- Lower half of a drone's right outer wing; the upper skin is glued on.
- Datum: X aft from the nose, Y right, Z up.
- Panel: Y 328 to 1157, chord 445 to 190, leading edge swept 28°.
- Sleeves, 14 mm: X 352 and 506, Z -7, reaching 100 and 290 outboard of Y 328. Plywood ribs at Y 425–428 and 615–618, and one glued on the root face at Y 325–328, locate them.
- Swept spars: 6 mm tubes near the lower surface, (356, 429.5) to (700, 1080) and (558, 338) to (765, 1080); 6 × 1 caps above, under the upper skin.
- Servo 30 × 30 × 10 under a 52 × 52 cover at (614, 756), turned 15°, fitted from below; its lead comes from the root.
- Lock bar 96 × 21 at X 415, at the root, below Z -16.
- Elevon bay: Y 625 to 1115. Winglet at the tip.
- Lift 79 N; 11 N m at Y 618.
- 300 a year.

The carbon takes the bending, so the foam only has to hold the shape and keep tubes and caps apart. A skin of 3.6 mm does that. Solid, the panel would hold about 6.5 litres of foam.

Press moulding gives skin, webs and bosses in one piece, provided that everything opens up or down. So the sleeves and tubes lie in grooves that are open below. The sleeve grooves are 14.8 mm wide, since the plywood ribs set the position and glue fills the rest.

A web at least 5.4 mm thick at its free edge stands over each tube and sleeve and reaches the upper skin, with a rebate for the cap. It keeps the cap from buckling inward. Slots in the webs receive the two plywood ribs inside the panel. Four foam ribs at Y 520, 810, 900 and 990 support the skins between.

The servo has a stepped pocket, and the first foam rib is notched for its lead. The lock bar has a recess at the root. Elsewhere the underside stays closed: nothing else on the drone goes into it, and an empty pocket would lie open to the airflow.

The part in CadQuery (millimetres):

```python
"""Right wing."""

import math
import cadquery as cq

ROOT_LE, ROOT_TE = 250, 695
ROOT_HALF, ROOT_CAMBER, ROOT_FORE = 26.5, 6, 0.35  # reflexed section, 12% thick
EDGE = 3
WALL, WEB, SPAR_WEB, NOSE_LAND = 3.6, 3.4, 5.4, 7
DRAFT, WEB_DRAFT = 2, 1
PEG_D, PEG_H, PEG_PLAY, BOSS_D = 6, 5, 0.15, 14  # moulded pegs locate each pair of skins
RIB = 3
BOOM = 20
BOOM_Y = 312
LEG_Y = BOOM_Y + BOOM / 2
WING_Y = LEG_Y + 2 * RIB
SPAR_XS = (352, 506)
SPAR_Z = -7
SLEEVE_D = 14
SLEEVE_HOLE = SLEEVE_D + 0.1
SLEEVE_GROOVE = SLEEVE_D + 0.8
SLEEVE_LENGTHS = (100, 290)  # in the wing
LOCK_X = 415
LOCK = (96, 21, 14)
LOCK_Z = -30
TIP_Y, SWEEP = 1157, 28
TRAILING_EDGE = [(WING_Y, ROOT_TE), (380, 696), (436, 699), (528, 712), (628, 735), (740, 766), (1115, 868), (1170, 883)]
TIP_LE_Z, TIP_TE_Z = -12, -3  # washout
HINGE_ENDS = ((682, 628), (812, 1112))
ELEVON_GAP = 5
TAPE_W = 16
TAPE_SLOPE = 6
HORN_AT = 121
SERVO = (30, 30, 10)
SERVO_X = -92
SERVO_Z = -13.5
SERVO_OFFSET = 7
SERVO_COVER, SERVO_COVER_AT = (52, 52), (SERVO_X - SERVO_OFFSET, -15)
SERVO_FRAME_H = 5.5
SERVO_SOCKET_X = -16
STIFFENERS, STIFFENER_D = (((356, 429.5), (700, 1080)), ((558, 338), (765, 1080))), 6
CAP, CAP_STARTS = (6, 1), (420, 338)
WING_PEGS = [(400, 372), (718, 1045)]
WING_RIBS, LEAD_NOTCH_X = (520, 810, 900, 990), 458  # the servo lead passes the first rib
WINGLET_CANT, TENON, TENON_AT = 4.5, (60, 6, 8), (765, -7)  # tenon
ON_FLOOR = (True, True, False)


def blend(rows, at):
    """A value between those of a table, on a curve that never overshoots."""
    k = max(i for i in range(len(rows) - 1) if i == 0 or rows[i][0] <= at)
    step = rows[k + 1][0] - rows[k][0]
    t = (at - rows[k][0]) / step
    rates = [(b[1] - a[1]) / (b[0] - a[0]) for a, b in zip(rows, rows[1:])]
    slopes = [rates[0], *(2 * p * q / (p + q) if p * q > 0 else 0 for p, q in zip(rates, rates[1:])), rates[-1]]
    return ((1 + 2 * t) * (1 - t) ** 2 * rows[k][1] + t * t * (3 - 2 * t) * rows[k + 1][1]
            + step * t * (1 - t) * ((1 - t) * slopes[k] - t * slopes[k + 1]))


def station(y):
    """The section at Y: leading and trailing edge, half thickness, camber, then the heights of the two edges."""
    y = max(y, WING_Y)
    lead, trail = ROOT_LE + (y - WING_Y) * math.tan(math.radians(SWEEP)), blend(TRAILING_EDGE, y)
    size, out = (trail - lead) / (ROOT_TE - ROOT_LE), (y - WING_Y) / (TIP_Y - WING_Y)
    return lead, trail, ROOT_HALF * size, ROOT_CAMBER * size, TIP_LE_Z * out, TIP_TE_Z * out


def fullness(u):
    return math.sqrt(u) * (1 - u) * (1 - ROOT_FORE * u)


FULLEST = max(fullness(k / 100) for k in range(20, 55))


def skin(x, y, side):
    """Height of the upper (side 1) or lower (side -1) skin."""
    lead, trail, half, camber, z_lead, z_trail = station(y)
    u = min(max((x - lead) / (trail - lead), 0), 1)
    middle = z_lead + (z_trail - z_lead) * u + camber * 10.5 * u * (1 - u) * (0.75 - u)
    return middle + side * (half * fullness(u) / FULLEST + u * EDGE / 2)


def lining(x, y, side, wall=WALL):
    """Height of the skin's inner face."""
    slopes = skin(x + 0.5, y, side) - skin(x - 0.5, y, side), skin(x, y + 0.5, side) - skin(x, y - 0.5, side)
    return skin(x, y, side) - side * wall * math.hypot(1, *slopes)


def chord_shares(steps):
    """Shares of the chord, close together at the nose, and their side: from the upper trailing edge round to the lower."""
    reach = 0.94 * math.pi
    return [((1 - math.cos(reach * k / steps)) / (1 - math.cos(reach)), 1 if k < 0 else -1) for k in range(-steps, steps + 1)]


def airfoil(y):
    lead, trail = station(y)[:2]
    return [(x := lead + (trail - lead) * u, skin(x, y, side)) for u, side in chord_shares(14)]


def even_spline(points):
    return cq.Edge.makeSpline(points, parameters=list(range(len(points))))


def closed_spline(points):
    return cq.Wire.assembleEdges([even_spline(points), cq.Edge.makeLine(points[-1], points[0])])


def lofted(y0, y1, count):
    ys = [y0 + (y1 - y0) * k / count for k in range(count + 1)]
    sections = [closed_spline([cq.Vector(x, y, z) for x, z in airfoil(y)]) for y in ys]
    return cq.Workplane(obj=cq.Solid.makeLoft(sections))


def wing_skin():
    return lofted(WING_Y, TIP_Y + 10, 14)


def room_section(y, upper=WALL, lower=WALL):
    """The hollow at Y, between the solid leading and trailing edges."""
    lead, trail = station(y)[:2]
    front = lead + NOSE_LAND * math.hypot(1, (station(y + 4)[0] - lead) / 4)
    back = trail - 68
    xs = [front + (back - front) * (k / 12 + 3 * (k / 12) ** 2) / 4 for k in range(13)]
    top, bottom = ([cq.Vector(x, y, lining(x, y, side, wall)) for x in xs] for side, wall in ((1, upper), (-1, lower)))
    return cq.Wire.assembleEdges([even_spline(top), cq.Edge.makeLine(top[-1], bottom[-1]),
                                  even_spline(bottom[::-1]), cq.Edge.makeLine(bottom[0], top[0])])


def wing_room(upper=WALL, lower=WALL):
    sections = [room_section(WING_Y - 0.5 + (TIP_Y - 12 - WING_Y) * k / 14, upper, lower) for k in range(15)]
    return cq.Workplane(obj=cq.Solid.makeLoft(sections))


def pocket(place, length, width, depth, radius=3, draft=DRAFT):
    """A drafted hollow along Z, with that outline at its mouth."""
    outline = cq.Sketch().rect(length, width).vertices().fillet(radius)
    return cq.Workplane(cq.Plane(place)).placeSketch(outline).extrude(depth, taper=draft)


def block(place, length, width, height, centered=ON_FLOOR):
    return cq.Workplane(cq.Plane(place)).box(length, width, height, centered=centered)


def web(x0, y0, x1, y1, top, reach=-60, thick=WEB):
    """An upright wall between two points. From its free edge at that height it thickens toward the skin, below or above."""
    run, root = cq.Vector(x1 - x0, y1 - y0, 0), thick / 2 + abs(reach) * math.tan(math.radians(WEB_DRAFT))
    return (
        cq.Workplane(cq.Plane(cq.Vector(x0, y0, top), cq.Vector(0, 0, 1).cross(run), run))
        .polyline([(thick / 2, 0), (-thick / 2, 0), (-root, reach), (root, reach)])
        .close()
        .extrude(run.Length)
    )


def boss(x, y, z, reach, diameter=BOSS_D, draft=DRAFT):
    """A round boss that thickens from its face at z toward the skin, below or above."""
    root = diameter / 2 + abs(reach) * math.tan(math.radians(draft))
    way = cq.Vector(0, 0, math.copysign(1, reach))
    return cq.Workplane(obj=cq.Solid.makeCone(diameter / 2, root, abs(reach), cq.Vector(x, y, z), way))


def peg(x, y, z, way, play=0):
    """A tapered peg that points up or down from the face at z; with play, its socket."""
    height = PEG_H + 4 * play
    return boss(x, y, z + way * height, -way * (height + 1.5), PEG_D + 2 * play)


def skin_pegs(places, play=0):
    return [peg(x, y, lining(x, y, 1), -1, play) for x, y in places]


def peg_bosses(places):
    return [boss(x, y, skin(x, y, 1), -60) for x, y in places]


def trimmed(shapes, room):
    """What lies inside the room of those ribs and bosses."""
    return cq.Workplane().newObject([shape.val() for shape in shapes]).combine().intersect(room)


def channel(start, end, width, side, reach=22):
    """A round-bottomed groove along a line, open toward that side."""
    run = end - start
    r, flare = width / 2, reach * math.tan(math.radians(1))
    return (
        cq.Workplane(cq.Plane(start, cq.Vector(0, 0, side).cross(run), run))
        .moveTo(-r, 0)
        .threePointArc((0, -r), (r, 0))
        .lineTo(r + flare, reach)
        .lineTo(-r - flare, reach)
        .close()
        .extrude(run.Length)
    )


HINGE_POINTS = [cq.Vector(x, y, skin(x, y, 1) - 0.6) for x, y in HINGE_ENDS]
HINGE_WAY = (HINGE_POINTS[1] - HINGE_POINTS[0]).normalized()
HINGE_LENGTH = (HINGE_POINTS[1] - HINGE_POINTS[0]).Length
HINGE_AFT = HINGE_WAY.cross(cq.Vector(0, 0, 1)).normalized()
HINGE = cq.Plane(HINGE_POINTS[0], HINGE_AFT, HINGE_AFT.cross(HINGE_WAY)).location
LINKAGE = HINGE * cq.Location((0, HORN_AT, 0))
TAPE = HINGE * cq.Location((0, HINGE_LENGTH / 2, 0), (0, 1, 0), TAPE_SLOPE)
WINGLET = cq.Location((0, TIP_Y, 0), (1, 0, 0), -WINGLET_CANT)


def stiffener_ends(line):
    return [cq.Vector(x, y, skin(x, y, -1) + STIFFENER_D - 1.5) for x, y in line]


def spar_x(line, y):
    (x0, y0), (x1, y1) = line
    return x0 + (x1 - x0) * (y - y0) / (y1 - y0)


def cap_seat(k):
    """The upright plane along a swept spar's upper cap, and in it the line of the skin that the cap is bonded to."""
    line, start = STIFFENERS[k], CAP_STARTS[k]
    ys = [start + (line[1][1] - start) * i / 12 for i in range(13)]
    points = [cq.Vector(spar_x(line, y), y, lining(spar_x(line, y), y, 1) - 0.05) for y in ys]
    run, (x, y, _) = points[-1] - points[0], points[6].toTuple()
    slope = cq.Vector(2, 0, lining(x + 1, y, 1) - lining(x - 1, y, 1))
    plane = cq.Plane(points[0], run, run.cross(slope.cross(run)))
    return plane, [(p.x, p.y) for p in map(plane.toLocalCoords, points)]


def spar_cap(k, grow=0):
    """A flat carbon strip; grown, the rebate that it lies in."""
    plane, seat = cap_seat(k)
    upper, lower = ([(x, z + rise) for x, z in seat] for rise in (3 * grow, -CAP[1]))
    return (
        cq.Workplane(plane)
        .spline(lower)
        .lineTo(*upper[-1])
        .spline(upper[-2::-1], includeCurrent=True)
        .close()
        .extrude(CAP[0] / 2 + grow, both=True)
    )


def elevon_prism(start, inset):
    """All that lies behind the hinge, between the elevon's ends."""
    y0, y1 = HINGE_ENDS[0][1] + inset, HINGE_ENDS[1][1] - inset
    behind = block(HINGE * cq.Location(((start + 90) / 2, HINGE_LENGTH / 2, -25)), 90 - start, HINGE_LENGTH + 80, 30)
    return behind.intersect(block(cq.Location((760, (y0 + y1) / 2, -60)), 400, y1 - y0, 120))


def tape_land():
    return block(TAPE, TAPE_W + 1, HINGE_LENGTH + 4, 4)


def tip_waste():
    """What lies outboard of the winglet's inner face, but for the tenon."""
    tenon = block(WINGLET * cq.Location((TENON_AT[0], 0, TENON_AT[1])), TENON[0], 2 * TENON[1], TENON[2], True)
    return block(WINGLET * cq.Location((790, 15, -40)), 260, 30, 80).cut(tenon)


def wing_blank():
    return wing_skin().cut(tip_waste()).cut(elevon_prism(-0.5, -ELEVON_GAP / 2)).cut(tape_land())


def wing_underside():
    """All that lies below the joint of the wing's two skins, which follows the washout."""
    ends = []
    for y in (WING_Y - 70, TIP_Y + 70):
        out = (y - WING_Y) / (TIP_Y - WING_Y)
        lead, trail = (root + (tip - root) * out for root, tip in zip(station(WING_Y)[:2], station(TIP_Y)[:2]))
        z_lead, z_trail = (TIP_LE_Z + 1) * out, TIP_TE_Z * out
        ends.append(cq.Wire.makePolygon([cq.Vector(x, y, z) for x, z in (
            (100, z_lead), (lead + 4, z_lead), (trail - 45, z_trail), (1000, z_trail), (1000, -120), (100, -120))], close=True))
    return cq.Workplane(obj=cq.Solid.makeLoft(ends, True))


def wing_pockets(grow=0):
    """Grooves and pockets in the underside, drawn on the right; grown, the bosses that they lie in."""
    under, more, bed = SERVO_Z - SERVO[2] / 2, 2 * grow, SPAR_Z - (SLEEVE_GROOVE - SLEEVE_HOLE) / 2
    pockets = [channel(cq.Vector(x, WING_Y - 2 * (not grow), bed), cq.Vector(x, WING_Y + length + grow, bed),
                       SLEEVE_GROOVE + more, -1)
               for x, length in zip(SPAR_XS, SLEEVE_LENGTHS)]
    for a, b in map(stiffener_ends, STIFFENERS):
        past = (b - a).normalized() * (4 + grow)
        pockets.append(channel(a - past, b + past, STIFFENER_D + 0.1 + more, -1, 14))
    for middle, length, width, depth in ((SERVO_COVER_AT, SERVO_COVER[0] + 1.5, SERVO_COVER[1] + 1.5, SERVO_FRAME_H),
                                         ((SERVO_X - 4, -16), SERVO[0] + 10, SERVO[1] + 12, SERVO[2])):
        mouth = LINKAGE * cq.Location((*middle, under - 10))
        pockets.append(pocket(mouth, length + more, width + more, 10 + depth + grow, 2 + grow))
    return pockets


def wing_frame():
    """Bosses, shear webs over the tubes, and ribs; they stand on the lower skin and carry the upper."""
    spars = [*STIFFENERS, *(((x, WING_Y), (x, WING_Y + length)) for x, length in zip(SPAR_XS, SLEEVE_LENGTHS))]
    webs = [*(web(spar_x((a, b), a[1] - 3), a[1] - 3, *b, skin(*a, 1), thick=SPAR_WEB) for a, b in spars),
            *(web(station(y)[0] + 12, y, station(y)[1] - 72, y, station(y)[2] + 2) for y in WING_RIBS)]
    frame = trimmed([*wing_pockets(WALL), *webs, *peg_bosses(WING_PEGS)], wing_room(WALL, WALL / 2))
    for length in (0, *SLEEVE_LENGTHS):  # places of the plywood ribs
        frame = frame.cut(block(cq.Location((500, WING_Y + length - RIB / 2, -30)), 500, RIB + 0.1 * bool(length), 80))
    for k in (0, 1):
        frame = frame.cut(spar_cap(k, 1))
    return frame


def wing_hollows():
    """What is hollowed from inside (the servo lead's way), and what from outside."""
    lead_out = LINKAGE * cq.Location((SERVO_X + SERVO_SOCKET_X, -SERVO[1] - 12, SERVO_Z - SERVO[2] / 2 + WALL))
    lock = cq.Location((LOCK_X, WING_Y + LOCK[1] / 2 - 1, LOCK_Z))
    return [block(cq.Location((LEAD_NOTCH_X, WING_RIBS[0], -8)), 24, 10, 50), block(lead_out, 9, 16, 20),
            *skin_pegs(WING_PEGS, PEG_PLAY),
            *wing_pockets(), block(lock, LOCK[0] + 0.4, LOCK[1] + 2, LOCK[2] + 1)]


def lower_wing():
    wing = wing_blank().intersect(wing_underside()).cut(wing_room()).union(wing_frame())
    for hollow in wing_hollows():
        wing = wing.cut(hollow)
    return wing


result = lower_wing()
```
